This is the floor of a 1.6 kg sensor box on a small aircraft. With the datum at the box's front on the centre line, x aft, the box is 184 mm long and 108 mm wide between its side walls.

End frames stand on the floor, with M3 threads above x 5 at y 0 and ±39, and above x 179 at y 0 and ±45. The four outer screws come up through 14 mm flanged sleeves in rubber mounts below and carry the whole box. A computer board stands on 6 mm spacers at x 57.8 and 148.2, y ±47.5, also on M3. A wall strike stops the box at about 230 m/s², some 92 N at each mount. Six a year.

Everything fastened to this floor stands near its rim, so I make it a flat frame: 2 mm phenolic laminate, routed, with a 140 × 76 mm window in the middle. That leaves 22 mm at each end for the frames and mounts, and about 16 mm along each side for the computer's spacers. The laminate also insulates under the board's edges.

It is 107.6 mm wide, which gives 0.2 mm to each side wall, so the walls seat on the end frames and not on the floor's edge.

The mounts' screws pass through into the end frames, so the floor is clamped between sleeve and frame and does not carry the box by its own edges. If a mount's 92 N did all go into one hole, it would bear on 3 × 2 mm with about 15 MPa, which the laminate stands. All ten holes are 3.2 mm, clear for M3.

The part in FreeCAD (millimetres):

```python
"""Payload base."""

import FreeCAD as App
import Part
from FreeCAD import Vector

M3_CLEAR = 3.2
PLATE_CORNER = 6
PAYLOAD_LEN = 184
PAYLOAD_W = 108
PANEL_T = 2
BLOCK = 10
ISOLATOR_U, ISOLATOR_Y = (BLOCK / 2, PAYLOAD_LEN - BLOCK / 2), (39, 45)
BASE_WINDOW = (140, 76)
COMPUTER_HOLES = (90.4, 95)
COMPUTER_U = 103
CORNERS = [(-1, -1), (-1, 1), (1, 1), (1, -1)]  # front left, front right, rear right, rear left
SIDES = (-1, 1)
ISOLATORS = [(u, b * y) for u, y in zip(ISOLATOR_U, ISOLATOR_Y) for b in SIDES]
COMPUTER_SCREWS = [(COMPUTER_U + a * COMPUTER_HOLES[0] / 2, b * COMPUTER_HOLES[1] / 2) for a, b in CORNERS]
BASE_SCREWS = [(u, 0) for u in ISOLATOR_U]


def rounded_plate(length, width, radius):
    """Plate centred on the payload's length, with rounded upright edges."""
    box = Part.makeBox(length, width, PANEL_T, Vector((PAYLOAD_LEN - length) / 2, -width / 2, 0))
    return box.makeFillet(radius, [e for e in box.Edges if e.BoundBox.ZLength > PANEL_T / 2])


plate = rounded_plate(PAYLOAD_LEN, PAYLOAD_W - 0.4, 2)
window = rounded_plate(*BASE_WINDOW, PLATE_CORNER)
holes = [
    Part.makeCylinder(M3_CLEAR / 2, PANEL_T, Vector(u, y, 0))
    for u, y in ISOLATORS + BASE_SCREWS + COMPUTER_SCREWS
]

result = plate.cut([window] + holes)
Part.show(result)
```
